Job: carry 0.19 N m at stall from a brass wheel's hub up to the next wheel in a servo gearbox, while turning on a fixed hardened 2 m6 pin at about 1,080 rpm. Crashes add shocks. Heights are from the plastic bridge that holds the pin's foot. The hub's floor lies from 0.4 to 2.4 and has a 4.0 H7 bore. The driven wheel is aluminium 7075, with 36 teeth, module 0.4, 20° and a shift of −0.19. It stands 9.3 mm away and lies from 3.0 to 5.2. A boss of the case is overhead at 5.5. The pair can rub on bridge and boss at its ends, but the brass hub mustn't. Grease for life, 50,000 a year.

Ten teeth at module 0.4 suit the 9.3 mm centres, with a shift of +0.45 against undercutting. At a working radius of 2.02 mm they bear 0.19 N m / 2.02 mm, about 95 N, on a 2.2 mm face. I put that near 395 MPa at the root, with the notch at the tooth's foot counted. Free-cutting brass yields at about 310 and would give way at stall, even without shocks, so I use hard-drawn phosphor bronze, which yields at about 500 and also runs well on a steel pin.

The piece is 5.3 mm long, which leaves 0.1 mm to the bridge and to the boss. Teeth 3.0 mm long cover the wheel with room for end play. The other 2.3 mm are turned down to a 4.03 mm stub and pressed into the hub. The stub stands 0.3 mm out below the floor, so the pinion takes the rubbing and the hub stays clear.

The bore is reamed to 2.03 mm, since the press closes it a little under the stub.

The model, in build123d:

```python
"""Second pinion, drawn upside down: z = 0 is its toothed upper end, 5.4 above the bridge, and z runs down to the stub."""

from collections import namedtuple
from math import acos, cos, degrees, radians, sin, tan
from build123d import *

Mesh = namedtuple("Mesh", "module pinion wheel centres shift topping backlash")
Gear = namedtuple("Gear", "module teeth shift topping backlash")
PRESSURE_ANGLE = 20
MESH_2 = Mesh(0.3, 11, 51, 9.3, 0.4, 0, 0.02)
MESH_3 = Mesh(0.4, 10, 36, MESH_2.centres, 0.45, 0.1, 0.02)


def involute(angle):
    return tan(angle) - angle


def pinion_of(mesh):
    return Gear(mesh.module, mesh.pinion, mesh.shift, mesh.topping, mesh.backlash)


def tip_d(gear):
    return gear.module * (gear.teeth + 2 * (gear.shift + 1 - gear.topping))


def root_d(gear):
    return gear.module * (gear.teeth + 2 * (gear.shift - 1.25))


EDGE = 0.1
WHEEL_2_BORE = 4.0
STUB_PRESS = 0.03
PINION_2_BORE = 2.03
BORE_RELIEF_D = 2.03
BORE_RELIEF_L = 3.5
PINION_2_L = 5.3
STUB_2_L = 2.3


def polar(radius, angle):
    return radius * cos(radians(angle)), radius * sin(radians(angle))


def half_section(*corners):
    """The section of a turned piece, from (diameter, z) corners."""
    with BuildSketch(Plane.XZ) as section:
        with BuildLine():
            Polyline(*[(d / 2, z) for d, z in corners], close=True)
        make_face()
    return section.sketch


def half_tooth(gear, radius):
    """Half the angle that an involute tooth takes up at this radius."""
    pressure = radians(PRESSURE_ANGLE)
    roll = acos(min(1, gear.module * gear.teeth / 2 * cos(pressure) / radius))
    at_pitch = (2 * gear.shift * tan(pressure) - gear.backlash / gear.module) / gear.teeth
    return 90 / gear.teeth + degrees(at_pitch + involute(pressure) - involute(roll))


def tooth_gaps(gear):
    """All that the hob takes from round a gear; the first tooth points along +x."""
    module, teeth = gear.module, gear.teeth
    root, tip = root_d(gear) / 2, tip_d(gear) / 2 + module / 20
    start = max(root, module * teeth / 2 * cos(radians(PRESSURE_ANGLE)))
    radii = [start + (tip - start) * (k / 4) ** 1.5 for k in range(5)]
    foot, land = half_tooth(gear, root), half_tooth(gear, tip)
    with BuildLine() as tooth:
        for side in (-1, 1):
            Spline(*[polar(r, side * half_tooth(gear, r)) for r in radii])
            if start > root:
                Line(polar(root, side * foot), polar(start, side * foot))
        Line(polar(tip, -land), polar(tip, land))
        ThreePointArc(polar(root, foot), polar(root, 180 / teeth), polar(root, 360 / teeth - foot))
    outline = Wire([edge.rotate(Axis.Z, 360 * k / teeth) for k in range(teeth) for edge in tooth.edges()])
    return Face(Wire.make_circle(tip + module), [outline])


gear = pinion_of(MESH_3)
length = PINION_2_L
stub_d = WHEEL_2_BORE + STUB_PRESS
stub_l = STUB_2_L
bore = PINION_2_BORE
relieved = False

relief = [(BORE_RELIEF_D, length - EDGE + (BORE_RELIEF_D - bore) / 2), (BORE_RELIEF_D, length - BORE_RELIEF_L), (bore, length - BORE_RELIEF_L - EDGE / 5)]
with BuildPart() as pinion:
    revolve(half_section((bore, EDGE), (bore + 2 * EDGE, 0), (tip_d(gear) - 2 * EDGE, 0), (tip_d(gear), EDGE), (tip_d(gear), length - stub_l),
                         (stub_d, length - stub_l), (stub_d, length - EDGE), (stub_d - 2 * EDGE, length), (bore + 2 * EDGE, length),
                         *(relief if relieved else [(bore, length - EDGE)])).faces())
    extrude(tooth_gaps(gear), amount=length, dir=(0, 0, 1), mode=Mode.SUBTRACT)

result = pinion.part
```
